Each shank cuff of a knee exoskeleton is closed by a webbing band. The band's free end passes round a bar and hooks back on itself. Design the piece that carries this bar.

- Webbing: 38 mm wide, 1 mm thick, with a hook-and-loop face that frays on sharp edges.
- Seat on the cuff: flat, 20 mm wide, with one M4 thread. Measured from that thread toward the band, the seat's top ends at 9 mm, and its sloping end reaches 13 mm lower down. The band must turn round the bar clear of it.
- The band pulls in line with the seat. Take half of the cuff's 431 N, about 216 N.
- It lies close to the leg, so it should be flat.
- Sweat and daily handling; twenty a year.

Because the band pulls in the plane of its seat, a flat plate is enough: nothing bends it out of plane, and one M4 screw lets it line up with the band. I laser-cut it from 2 mm 7075-T6.

The slot is 40 x 3.5 mm for the 38 mm webbing. It starts 14.75 mm from the screw, past the seat's end. The bar beyond it is 5.5 mm wide. Taken as simply supported over 43.5 mm, with the pull spread over the webbing's 38 mm, it bends with 216 × (2 × 43.5 − 38) / 8 = 1,323 N mm, which gives about 131 MPa, well under the alloy's yield.

The plate narrows from 47 mm at the bar to a 12 mm tab at the screw, where the load is a plain pull: 216 / (7.5 × 2) = 14 MPa beside the hole. Outer corners have 3 mm radii.

Tumbling takes the sharp laser edge off the bar for the webbing's sake, and paint protects the surface.

The part in CadQuery (millimetres):

```python
"""Strap loop. It lies in line with its band, so that the pull stays in its plane."""

import cadquery as cq

EDGE_R = 3
SLOT_L = 40
SLOT_W = 3.5
LOOP_T, LOOP_W, LOOP_TAB_W, LOOP_TAIL, LOOP_NECK, LOOP_SHOULDER, LOOP_REACH, LOOP_BAR_W = 2, 47, 12, 5.5, 5, 12, 21, 5.5
CLEAR = {2.5: 2.9, 3: 3.4, 4: 4.5, 5: 5.5}


def mirrored(flank):
    return [*[(x, -y) for x, y in flank], *flank[::-1]]


flank = [(-LOOP_TAIL, LOOP_TAB_W / 2), (LOOP_NECK, LOOP_TAB_W / 2), (LOOP_SHOULDER, LOOP_W / 2), (LOOP_REACH + LOOP_BAR_W / 2, LOOP_W / 2)]
outline = cq.Workplane("XY").polyline(mirrored(flank)).close().extrude(LOOP_T).edges("|Z").fillet(EDGE_R)
slot = (
    cq.Workplane("XY")
    .center(LOOP_REACH - (LOOP_BAR_W + SLOT_W) / 2, 0)
    .rect(SLOT_W, SLOT_L)
    .extrude(LOOP_T)
    .edges("|Z")
    .fillet(1)
)
hole = cq.Workplane("XY").circle(CLEAR[4] / 2).extrude(LOOP_T)
loop = outline.cut(slot).cut(hole)

result = loop
```
